- Two cameras in an underwater housing look out through this window, so distortion matters.
- It seats on a flange with an 86 mm opening and an O-ring of 97.5 mean diameter. The flange's outside diameter is 114.3.
- In front lies a retaining ring, 5.5 thick with a 98 bore.
- Six M3 x 20 screws on a 108 circle pass through ring and window into the flange's 6 mm threaded lip. The end of an acrylic tube lies directly behind that lip and must not be touched.
- The assembly slides into a frame of 115.1 bore.
- Pressure on the front: 1 MPa, at 4 to 20 °C.
- Quantity: 30 a year.

Optical quality points to cast acrylic sheet with both faces left as cast. At 12 mm over the 86 opening, the bending stress is 1.27 x (43/12)² = 16 MPa. Cast sheet can be 1.6 mm thin, and at 10.4 it is still only 22 MPa.

That same scatter would upset the screws. They must hold in a 6 mm lip without reaching the tube behind it. So after laser cutting, the mill brings just the rim to 10 mm, measured from the sealing face. The screws then engage 20 - 5.5 - 10 = 4.5 mm and stop 1.5 short of the tube, whatever the sheet's thickness.

The untouched pane stands up as a 96.6 disc inside the retaining ring's 98 bore. A 0.5 mm fillet at its foot avoids a sharp notch in a brittle material. The six holes are 3.4 mm. They leave only 1.45 mm to the rim's edge, and laser and mill leave tension there, from which acrylic crazes under load. So after the last cut the window is annealed, without its film: five hours at 80 °C, then slow cooling in the oven. Cast acrylic doesn't soften at that heat, so the pane's faces and the milled rim stay true.

CAD program (CadQuery, mm):

```python
"""Viewport. It seals on z = 0. The pane keeps both cast faces, and stands in the bezel's bore.

After the last cut it is annealed without its film: 5 hours at 80 °C, then slow cooling in the oven."""

import cadquery as cq

M3_CLEAR = 3.4
CAP_SCREWS = 6
MAIN = dict(od=114.3, screw_r=54)
VIEWPORT_T = 12
VIEWPORT_RIM, PANE_D, PANE_FILLET = 10, 96.6, 0.5  # cast sheet strays by 1.6, so the rim is milled to size: the screws stop 1.5 short of the tube


viewport = (
    cq.Workplane("XY")
    .circle(MAIN["od"] / 2)
    .extrude(VIEWPORT_RIM)
    .faces(">Z")
    .workplane()
    .circle(PANE_D / 2)
    .extrude(VIEWPORT_T - VIEWPORT_RIM)
    .edges(cq.selectors.RadiusNthSelector(0))
    .edges("<Z")
    .fillet(PANE_FILLET)
    .polarArray(MAIN["screw_r"], 0, 360, CAP_SCREWS)
    .hole(M3_CLEAR)
)

result = viewport
```
